- Carries a plastic gear inside a toy's gear case and a driven part outside it: a wheel in one place, an eccentric in another.
- Datum: a plane 0.4 mm inside the back face of the inner bearing's plate; the axle stays outward of it.
- Plastic bearings, about 2.15 mm bore: from 0 to 3.15 mm, and from 9.5 to 10.8 mm.
- The gear, with its hub, fills 3.3 to 8.7 mm; its bore is 1.94 mm.
- The outer part has a blind 1.94 mm bore from 11.2 to 15 mm.
- Both are pressed on and must stop at the right place without a gauge.
- Loads: 50 N across, 13.6 mm out, and 56 N·mm of torque at the wheel.
- Greased, indoors.
- 800,000 a year for all places together.

At 800,000 a year a headed wire is the natural choice: no turning, little waste. The axle is 2 mm in diameter and 15 mm long, with ends rounded to 0.3 mm so that they enter the bores.

The 50 N acts 3.45 mm beyond the middle of the outer bearing. Bending is 50 × 3.45 / (π × 2³ / 32) = 220 MPa, which cold-headed C10C steel carries. A plastic axle of this size would not.

An upset collar, 3.6 mm across and 0.6 mm thick, starts at 8.7 mm. The gear is pressed on from the inner end until it meets the collar; the outer part bottoms on the axle's end. Both positions then come from the parts themselves. The collar also stops 0.2 mm short of the outer bearing and limits end play. Knurls under the two press fits, from 3.8 to 7.9 mm and from 11.7 to 14.5 mm, pass on the torque. The program leaves the axle smooth there, so the order for the part must call for them, at most 2.1 mm across their crests: the outer one has to pass through the 2.15 mm bearing. Nickel plating keeps off rust.

CAD program (FreeCAD, mm):

```python
"""Axle, with an upset collar. Its knurls, under the gear (z = 3.8 to 7.9) and at its outer end (z = 11.7 to 14.5), are not drawn."""

import FreeCAD as App
import Part
from FreeCAD import Vector

THIRD_Z = 26
THIRD_W = 2.4
PIN_D = 2
AXLE_L = 15
AXLE_Z = 19.7
AXLE_NOSE = 0.3
AXLE_COLLAR = (3.6, 0.6)
COLLAR_AT = THIRD_Z + THIRD_W - AXLE_Z


def wire_axle(length):
    axle = Part.makeCylinder(PIN_D / 2, length)
    ends = [e for e in axle.Edges if isinstance(e.Curve, Part.Circle)]
    return axle.makeFillet(AXLE_NOSE, ends)


axle = wire_axle(AXLE_L)
collar = Part.makeCylinder(AXLE_COLLAR[0] / 2, AXLE_COLLAR[1], Vector(0, 0, COLLAR_AT))
axle = axle.fuse(collar).removeSplitter()

result = axle
Part.show(result)
```
